Between the tail panels of a foam airplane, the glue seam of its two body halves runs along the back. A cover is to bridge that seam and tie the halves together there.

- It is glued to both halves, on a flat floor to be moulded into them. The floor lies about 2 mm below the skin on the seam and less toward the sides, as the back is rounded.
- Each half's mould pulls straight away from the seam, so any wall across the seam needs 3° of draft on each side.
- Space: 70 mm across and 110 mm along the seam, centred.
- It carries no load beyond handling.
- Sun, dew and damp grass.
- 2,000 a year.

The floor is only 2 mm deep at best, so the cover must be thin yet stiffer than the foam. Birch plywood of 1.5 mm does that and sits close to the skin. It is laser-cut, then varnished against dew, with the glue face left bare so that the adhesive reaches wood.

The plan is 52 mm wide, 26 mm on each half, which gives both sides the same glue area. It is 92 mm long on the seam. The ends aren't square: they fall back 3° from the seam to each side, because the recess around them must leave both moulds. A square end would leave a wedge-shaped gap. The corners have a 10 mm radius, so there is no sharp point to lift or catch.

The model, in build123d:

```python
"""Tail cover."""

import math
from build123d import *

FOAM_DRAFT = 3
TAIL_COVER = (26, -46, 46)
TAIL_COVER_THICK = 1.5
TAIL_COVER_CORNER = 10


def gabled(half, front, back, more=0):
    """A plan across the fuselage's glue face, its ends drafted toward both sides."""
    half, front, back, lean = half + more, front - more, back + more, half * math.tan(math.radians(FOAM_DRAFT))
    return [(-half, front + lean), (0, front), (half, front + lean), (half, back - lean), (0, back), (-half, back - lean)]


plane = Plane.XY
outline = gabled(*TAIL_COVER)
depth = TAIL_COVER_THICK
draft = 0
corner = TAIL_COVER_CORNER
more = 0

with BuildPart() as body:
    with BuildSketch(plane) as plan:
        Polygon(*outline, align=None)
        if corner:
            fillet(plan.vertices(), corner)
        if more:
            offset(amount=more, kind=Kind.INTERSECTION)
    extrude(amount=depth, taper=draft)

result = body.part
```
